We need 20,000 covers a year to keep splashes off the encoder at the back of a servo motor and to bring its signal lead out. From the joint with the motor, going rearwards, the cover meets a 52.55 mm spigot 3.3 mm long that carries an O-ring of 1 mm cord in a 51.1 mm groove, and M3 threads at 30.4 mm radius, 59° and every 90° on, counter-clockwise from the right as seen from the rear; inside, the encoder needs 47.8 mm diameter up to 25 mm and the shaft ends at 28 mm. On top, 7 mm behind the joint and 32 mm above the axis, sits an 11 x 29 mm lead clamp with two M3 screws 20 mm apart that enter 4.3 mm, over a grommet needing a 7.8 mm hole and an 8.8 mm seat 1.5 mm deep, and elsewhere the outside must stay within the motor's 60 mm square and 40 mm long, leaving a driver's way to M5 screws on a 70 mm circle at 45°.

A closed pot with a pad and screw holes suits die casting, so it is A380 with 0.85° of draft outside, painted after machining with the rim, the bore and the clamp's threads masked: 0.04 mm of paint a side would take 0.08 mm from the bore, which has only 0.05 mm of play on the spigot.

Only the joint's faces are turned: the rim, and a 52.6 mm bore 3.6 mm deep that covers the spigot and squeezes the O-ring from 1 mm to 0.75 mm. The cover is 33 mm long with a 2.5 mm end, which leaves 2.5 mm behind the shaft. All four long corners are relieved for the M5 driver.

The cover screws run the full length beside the bore, outside the O-ring, so their holes need no seal. Their heads sit in notches 4.5 mm deep and do not stand out at the rear. The clamp's pad rises 2 mm above the side and is milled flat. Its two threads are blind, 5.2 mm deep, so that they open no way for water into the encoder.

The part in OpenSCAD (millimetres):

```openscad
// Encoder cover. Its joint with the motor is at z = 0; z points rearwards along the motor's axis, and y points up.

$fn = 96;
eps = 0.01;

SIDE = 60;
LENGTH = 124.5;
LEDGE = 19.5;  // from the axis to the walls of the corner reliefs
RELIEF_R = 5.3;
LEDGE_R = 2;
LEAD_IN = 0.4;  // chamfer of bores, spigots and seats
DRAFT = 1.5;
STOCK = 0.5;  // on cast faces that are machined
FRAME_Z = 11.5;
FRAME_L = 72;
SCREW_R = 30.4;  // radius of the cover screws' circle
COVER_ANGLES = [59, 149, 239, 329];
M3 = 3;
M3_CLEAR = 3.4;
M3_PITCH = 0.5;
REAR_L = 8;
RING_D = 52.6;  // the cover's bore
RING_TOP = 11.3;  // the end of the motor's spigot, from REAR_Z
COVER_DRAFT = 0.85;
COVER_END = 2.5;
COVER_EDGE_R = 1.2;
COVER_NOTCH = [23, 11, 4.5];  // its walls from the axis, and its depth
PAD_H = 2;
GROMMET_D = 8.8;
GROMMET_SEAT = 1.5;
LEAD_HOLE = 7.8;
CLAMP_Z = 98.5;
CLAMP = [11, 29, 6.5];
CLAMP_R = 4;
CLAMP_PITCH = 20;
CLAMP_TAP = 5.2;  // depth
REAR_Z = FRAME_Z + FRAME_L;
COVER_Z = REAR_Z + REAR_L;
COVER_L = LENGTH - COVER_Z;
PAD_TOP = SIDE / 2 + PAD_H;
LEAD_AT = CLAMP_Z - COVER_Z;

function polar(r, degrees) = [r * cos(degrees), r * sin(degrees)];

function lean(depth, degrees) = depth * tan(degrees);

function arc(centre, r, from, to, steps = 24) =
    [for (i = [0:steps]) centre + polar(r, from + (to - from) * i / steps)];

function turn(p, degrees) =
    [p.x * cos(degrees) - p.y * sin(degrees), p.x * sin(degrees) + p.y * cos(degrees)];

// The square with its four corners relieved for the mounting bolts, its walls moved in by inset.
function body_outline(inset) =
    let (
        far = SIDE / 2 - LEDGE_R,
        near = LEDGE - LEDGE_R,
        relief = LEDGE + RELIEF_R,
        corner = concat(
            arc([far, near], LEDGE_R - inset, 0, 90),
            arc([relief, relief], RELIEF_R + inset, 270, 180),
            arc([near, far], LEDGE_R - inset, 0, 90)
        )
    )
    [for (a = [0:90:270]) for (p = corner) turn(p, a)];

// The drafted body with its rounded rear edge, as a stack of outlines.
module body() {
    edge_z = COVER_L - COVER_EDGE_R;
    edge_inset = lean(edge_z + STOCK, COVER_DRAFT) + COVER_EDGE_R / cos(COVER_DRAFT);
    wall = concat(
        [[lean(STOCK, COVER_DRAFT), 0]],
        [for (p = arc([0, 0], COVER_EDGE_R, COVER_DRAFT, 90, 16)) [edge_inset - p.x, edge_z + p.y]]
    );
    n = len(body_outline(0));
    last = len(wall) - 1;
    polyhedron(
        points = [for (w = wall) for (p = body_outline(w[0])) [p.x, p.y, w[1]]],
        faces = concat(
            [[for (i = [0:n - 1]) i]],
            [[for (i = [n - 1:-1:0]) last * n + i]],
            [for (k = [0:last - 1]) for (i = [0:n - 1])
                [k * n + i, (k + 1) * n + i, (k + 1) * n + (i + 1) % n]],
            [for (k = [0:last - 1]) for (i = [0:n - 1])
                [k * n + i, (k + 1) * n + (i + 1) % n, k * n + (i + 1) % n]]
        ),
        convexity = 6
    );
}

// Notch for a screw's head.
module notch() {
    r = 1.5;
    inner = COVER_NOTCH[0];
    across = COVER_NOTCH[1];
    deep = COVER_NOTCH[2];
    hull()
        for (x = [across + r, across + SIDE / 4 - r], y = [inner + r, inner + SIDE / 4 - r])
            translate([x, y, COVER_L - deep])
                cylinder(r1 = r, r2 = r + lean(deep + 1, DRAFT), h = deep + 1);
}

// Pad of the lead clamp.
module pad() {
    half = (CLAMP[1] + 0.5) / 2;
    round_z = LEAD_AT + CLAMP[0] / 2 - CLAMP_R;
    foot = half - lean(STOCK, COVER_DRAFT);
    shoulder = half - lean(round_z + STOCK, COVER_DRAFT);
    translate([0, PAD_TOP, 0])
        rotate([90, 0, 0])
            linear_extrude(PAD_H + 1.5)
                hull() {
                    polygon([[-foot, 0], [foot, 0], [shoulder, round_z], [-shoulder, round_z]]);
                    for (s = [-1, 1])
                        translate([s * (shoulder - CLAMP_R / cos(COVER_DRAFT)), round_z])
                            circle(CLAMP_R);
                }
}

module cavity() {
    mouth = RING_D / 2 - 0.3;
    roof = COVER_L - COVER_END;
    top = mouth - lean(roof, 1.8);
    rotate_extrude($fn = 192)
        intersection() {
            offset(r = 2) offset(delta = -2)
                polygon([[-mouth, -STOCK], [mouth, -STOCK], [top, roof], [-top, roof]]);
            translate([0, -1]) square([SIDE, COVER_L + 1]);
        }
}

// The encoder cover as it leaves the die.
module cover_casting() {
    difference() {
        union() {
            difference() {
                body();
                for (a = [0:90:270])
                    rotate([0, 0, a]) notch();
            }
            pad();
        }
        cavity();
    }
}

module spigot_bore() {
    bore = RING_D / 2;
    deep = RING_TOP - REAR_L + 0.3;
    c = LEAD_IN;
    rotate_extrude($fn = 192)
        polygon([
            [0, -1], [bore + c, -1], [bore + c, 0], [bore, 2 * c],
            [bore, deep], [bore - 1, deep + 1], [0, deep + 1]
        ]);
}

// A drilled hole that goes down from z = 0 and ends in the drill's point.
module blind_hole(d, depth) {
    rotate_extrude()
        polygon([[0, eps], [d / 2, eps], [d / 2, -depth], [0, -depth - 0.3 * d]]);
}

// A blind thread that goes down from z = 0, with its tap drill two pitches deeper.
module tapped_hole(d, pitch, depth) {
    blind_hole(d - pitch, depth + 2 * pitch);
    translate([0, 0, -depth])
        cylinder(d = d, h = depth + eps);
}

difference() {
    cover_casting();
    spigot_bore();
    for (a = COVER_ANGLES)
        translate(concat(polar(SCREW_R, a), [-eps]))
            cylinder(d = M3_CLEAR, h = COVER_L + 2 * eps);
    translate([0, PAD_TOP, LEAD_AT])  // the pad's holes
        rotate([-90, 0, 0]) {
            translate([0, 0, -10])
                cylinder(d = LEAD_HOLE, h = 10 + eps);
            translate([0, 0, -GROMMET_SEAT])
                cylinder(d = GROMMET_D, h = GROMMET_SEAT + eps);
            for (s = [-1, 1])
                translate([s * CLAMP_PITCH / 2, 0, 0])
                    tapped_hole(M3, M3_PITCH, CLAMP_TAP);
        }
}
```
